Each cold plate needs two hose connections, so 6,000 a year. The plate is 6061 aluminium, 15 mm thick, and its lid is closed in a brazing furnace and then aged.

Measure from the plate's edge face. The plate has a round socket, 8.0 mm in diameter and 8 mm deep, that opens into its water channel. A 5 mm foam sheet lies on the edge, with a 10 mm hole at the socket. The hose is silicone, 6.4 mm bore and 11 mm outside, held by a 5 mm wide ear clamp; it should begin 10 mm off the plate, so that the clamp stays clear of the foam.

Water with glycol and inhibitor flows at up to 3 l/min, from 5 to 45 C, and the joint must hold 1.2 bar. Keep at least 4.5 mm of clear bore. There must be no second metal in the water here.

Since the plate goes through a furnace anyway, I braze the barb in the same pass and make it from the same 6061. That leaves no thread to seal and no second metal in the coolant.

The root is 7.92 mm in diameter and 6 mm long. In the 8.0 mm socket that leaves 0.04 mm all round for the filler to creep into, and a shoulder stops it at the plate's face. It ends 2 mm short of the socket's bottom, so it can't block the channel.

A plain collar, 10 mm in diameter and 10 mm long, fills the hole in the foam and sets where the hose begins. Beyond it, 14 mm takes the hose: a 6.8 mm neck for the clamp, then a 7.6 mm ridge that stretches the 6.4 mm bore, then a taper to 6 mm for pushing on.

The bore is 4.8 mm throughout, which leaves 1 mm of wall under the clamp. The part is round all over, so it is turned from bar in one go.

CAD program (OpenSCAD, mm):

```openscad
// Barb.

$fn = 96;

socket_d = 8;
socket_l = 6;
bore = 4.8;

// [radius, z], for hose of 6.4 bore
barb = [
    [3, 24],
    [3.8, 20.5],
    [3.8, 20],
    [3.4, 19],
    [3.4, 10],
    [4.5, 10],
    [5, 9.5],
    [5, 0],
    [socket_d / 2 - 0.04, 0],
    [socket_d / 2 - 0.04, 0.4 - socket_l],
    [socket_d / 2 - 0.44, -socket_l]
];

rotate_extrude()
    polygon(concat(barb, [
        [bore / 2, -socket_l],
        [bore / 2, barb[0][1]]
    ]));
```
